A metal drive tray must earth itself to the bay above and below it, however it sits. This part makes that contact, just behind the tray's front wall. Sizes in mm: x from centre, y back from the tray's face, z up from its underside.

- The tray is 11.3 high, the bay 12, so the gap on one side can reach 0.7.
- Space inside: floor at z 1.8, roof at z 9.5, back of the front wall at y 2.5.
- The tray's lever, 0.8 thick, closes over roof and floor with 0.3 play; across the fingers it reaches back to y 6.6.
- The floor has five slots, 2.9 wide at 6.25 pitch, open from y 5.4 to 12.8; the roof is open above them.
- Two 2 mm rivets at (±16.1, 10.2) clamp it to the floor under feet 4 wide.
- Cooling air enters through two openings in the front wall, 13.5 x 3.4, centred at x ±7.7, z 6.2.
- It must slide in and out with the tray. 50,000 a year.

Contact on both sides with a gap that wanders calls for springs, so I form one piece from 0.15 mm strip of 301 spring stainless, which needs no plating. A web stands behind the front wall and turns back along roof and floor into five fingers each. They are 2.3 wide, which leaves 0.3 either side in the slots.

Each finger arches 0.9 proud of the tray. With the tray centred, all ten are pressed 0.55; with it hard against one side, the far fingers are still pressed 0.2. At 0.7 proud they would only touch there, with no force behind them, and that is no sure earth. Press the first samples flush and check that they spring back. The arch has a radius of 2.5 mm and 50° slopes, so it rides over edges both ways, and the tips end inside the slots, where they can't snag; with a radius of 3 they would stick out by 0.17.

Two straps, 3.8 wide, run back under the rivets, so the earth path to the tray is clamped metal. Their holes are 2.4, for play in assembly. Four openings of 3.8 x 3.4 let air through the web. They are centred at z 6.2 like the wall's, so all of their height is clear; at the middle of the web they would sit 0.55 lower, with 2.85 of it clear. The tight bends have an inside radius of 0.6, four times the thickness, for hard strip.

CAD program (FreeCAD, mm):

```python
"""EMI clip."""

from math import cos, radians, sin, tan
import FreeCAD as App
import Part
from FreeCAD import Vector

HEIGHT = 11.3
MID = HEIGHT / 2
T = 0.7
LEVER_T = 0.8
PLAY = 0.3  # between the lever and what it closes over
INSIDE = LEVER_T + PLAY
LAND = INSIDE + T  # the face that the drive lies on
FRONT_Y = 1.8
FRONT_W = 36
OPENING_Z = 6.2  # the air openings, in line with the front wall's
REAR_Y = 14.9
RIVET_X = 16.1
RIVET_Y = 10.2
RIVET_HOLE = 2.4
CLIP_T, CLIP_R, CLIP_W, CLIP_HOLE = 0.15, 0.6, FRONT_W, (3.8, 3.4)
STRAP_W, STRAP_END = CLIP_W - 2 * RIVET_X, 12.6  # two straps, riveted between the plate and the frame's feet, hold and earth it
FINGER_N, FINGER_PITCH, FINGER_W = 5, 6.25, 2.3
FINGER_ROOT, FINGER_TIP, FINGER_SLOPE, FINGER_R, FINGER_PROUD = 6, 12.6, 50, 2.5, 0.9
COMB_Y = 5.4  # where the fingers part
RIVETS = [(-RIVET_X, RIVET_Y), (RIVET_X, RIVET_Y)]

web, half, slope = FRONT_Y + T, MID - LAND, radians(FINGER_SLOPE)
peak = MID + FINGER_PROUD + FINGER_R * (1 / cos(slope) - 1)  # where the arch's two slopes would meet
peak_y = FINGER_ROOT + (peak - half) / tan(slope)
tip = peak - (FINGER_TIP - peak_y) * tan(slope)

# centres of the bends, with heights from the middle of the clip
arch = MID + FINGER_PROUD - FINGER_R
root_y, root = FINGER_ROOT - CLIP_R * tan(slope / 2), half + CLIP_R
corner_y, corner = web + CLIP_R + CLIP_T, half - CLIP_R - CLIP_T


def at(y, height):
    """Point of the clip's profile, with its height from the middle."""
    return Vector(-CLIP_W / 2, y, MID + height)


def side(depth):
    """Edges along the sheet from web to tip, at a depth below its outer face."""
    bends = [
        (corner_y, corner, CLIP_R + CLIP_T - depth, 180, 90),
        (root_y, root, CLIP_R + depth, -90, FINGER_SLOPE - 90),
        (peak_y, arch, FINGER_R - depth, 90 + FINGER_SLOPE, 90 - FINGER_SLOPE),
    ]
    edges = []
    last = at(web + depth, 0)
    for y, height, r, start, end in bends:
        a, b, c = [
            at(y + r * cos(radians(angle)), height + r * sin(radians(angle)))
            for angle in (start, (start + end) / 2, end)
        ]
        edges += [Part.LineSegment(last, a).toShape(), Part.Arc(a, b, c).toShape()]
        last = c
    end = at(FINGER_TIP - depth * sin(slope), tip - depth * cos(slope))
    return edges + [Part.LineSegment(last, end).toShape()]


def rounded(box, axis, r):
    """Box with its edges along the axis filleted."""
    edges = [e for e in box.Edges if abs(e.tangentAt(e.FirstParameter).dot(axis)) > 0.99]
    return box.makeFillet(r, edges)


# upper half of the bent sheet, then its mirror image
ends = [
    Part.LineSegment(at(web, 0), at(web + CLIP_T, 0)).toShape(),
    Part.LineSegment(
        at(FINGER_TIP, tip),
        at(FINGER_TIP - CLIP_T * sin(slope), tip - CLIP_T * cos(slope)),
    ).toShape(),
]
profile = Part.Wire(Part.sortEdges(side(0) + side(CLIP_T) + ends)[0])
upper = Part.Face(profile).extrude(Vector(CLIP_W, 0, 0))
clip = upper.fuse(upper.mirror(Vector(0, 0, MID), Vector(0, 0, 1))).removeSplitter()

comb = Part.makeBox(CLIP_W, COMB_Y, 2 * HEIGHT, Vector(-CLIP_W / 2, 0, MID - HEIGHT))
fingers = []
for i in range(FINGER_N):
    x = (i - (FINGER_N - 1) / 2) * FINGER_PITCH
    fingers.append(Part.makeBox(FINGER_W, REAR_Y, 2 * HEIGHT, Vector(x - FINGER_W / 2, 0, MID - HEIGHT)))
comb = comb.fuse(fingers).removeSplitter()

holes = []
hole_w, hole_h = CLIP_HOLE
for i in range(FINGER_N - 1):
    x = (i - (FINGER_N - 2) / 2) * FINGER_PITCH
    hole = Part.makeBox(hole_w, CLIP_T, hole_h, Vector(x - hole_w / 2, web, OPENING_Z - hole_h / 2))
    holes.append(rounded(hole, Vector(0, 1, 0), 0.3))

straps = []
for x, y in RIVETS:
    strap = Part.makeBox(STRAP_W, STRAP_END - COMB_Y + 1, CLIP_T, Vector(x - STRAP_W / 2, COMB_Y - 1, LAND))
    strap = rounded(strap, Vector(0, 0, 1), 0.8)
    straps.append(strap.cut(Part.makeCylinder(RIVET_HOLE / 2, CLIP_T, Vector(x, y, LAND))))

result = clip.common(comb).cut(holes).fuse(straps).removeSplitter()
Part.show(result)
```
